Technicians take this lid off a greenhouse robot's deck by hand to reach the battery or the electronics, and it must close watertight again each time. It lies on a foam seal over a steel kerb of 596 x 288 mm with 45 mm corners. Sixteen M4 threads follow the middle of the kerb's 18 mm band, at most 112 mm apart, with spacers that hold the lid 3 mm off the kerb while the foam, squeezed by 1.5 mm, pushes back with about 1 N per millimetre of edge. The surroundings are warm and wet; 100 lids a year.

Stiffness between screws decides this lid: where it bows upwards, the foam loses its squeeze.

I treat the edge as an 18 mm strip, held at screws 112 mm apart and loaded with 1 N/mm. In 3.04 mm aluminium it bows by wL⁴/(384EI), about 0.14 mm, a tenth of the squeeze. At half that thickness it would bow 1.1 mm and lose most of the seal's pressure.

Aluminium keeps the lid at about 1.4 kg, light enough for one hand, and it doesn't rust where screws scratch the paint. The lid is a flat laser-cut blank, powder-coated, with the kerb's outline and no folded rim, so water runs off over the edge. Its sixteen holes are 5 mm for M4 screws, which lets it drop onto threads in a welded kerb without forcing.

The part in build123d (millimetres):

```python
"""Hatch."""

import math
from build123d import *

gauge = 3.04
clear = {3: 3.4, 4: 4.5, 5: 5.5, 6: 6.6, 8: 9, 10: 11}
hatch_w = 560
hatch_l = 252
hatch_r = 27
hatch_lap = 18
hatch_corner = (hatch_r + hatch_lap / 2) * math.cos(math.radians(45)) - hatch_r
hatch_quarter = [(56, (hatch_l + hatch_lap) / 2), (168, (hatch_l + hatch_lap) / 2), (hatch_w / 2 + hatch_corner, hatch_l / 2 + hatch_corner), ((hatch_w + hatch_lap) / 2, 42)]
hatch_holes = [(a * x, b * y) for x, y in hatch_quarter for a in (-1, 1) for b in (-1, 1)]
Z = Vector(0, 0, 1)
HANG = (Align.CENTER, Align.CENTER, Align.MAX)


def on(point, way, x=None):
    """The place at point whose z axis runs along way."""
    return Plane(origin=point, x_dir=x, z_dir=way).location


def holes(d, depth, points, way=Z):
    """Holes from points on a face that looks along way."""
    with Locations(*[on(p, way) for p in points]):
        Cylinder(d / 2, depth, align=HANG, mode=Mode.SUBTRACT)


def at_z(points, z):
    return [(x, y, z) for x, y in points]


def hatch_outline(opening):
    with BuildSketch() as outline:
        RectangleRounded(hatch_w + 2 * hatch_lap, hatch_l + 2 * hatch_lap, hatch_r + hatch_lap)
        if opening:
            RectangleRounded(hatch_w, hatch_l, hatch_r, mode=Mode.SUBTRACT)
    return outline.sketch


with BuildPart() as piece:
    extrude(hatch_outline(False), amount=gauge)
    holes(clear[4] + 0.5, gauge, at_z(hatch_holes, gauge))

result = piece.part
```
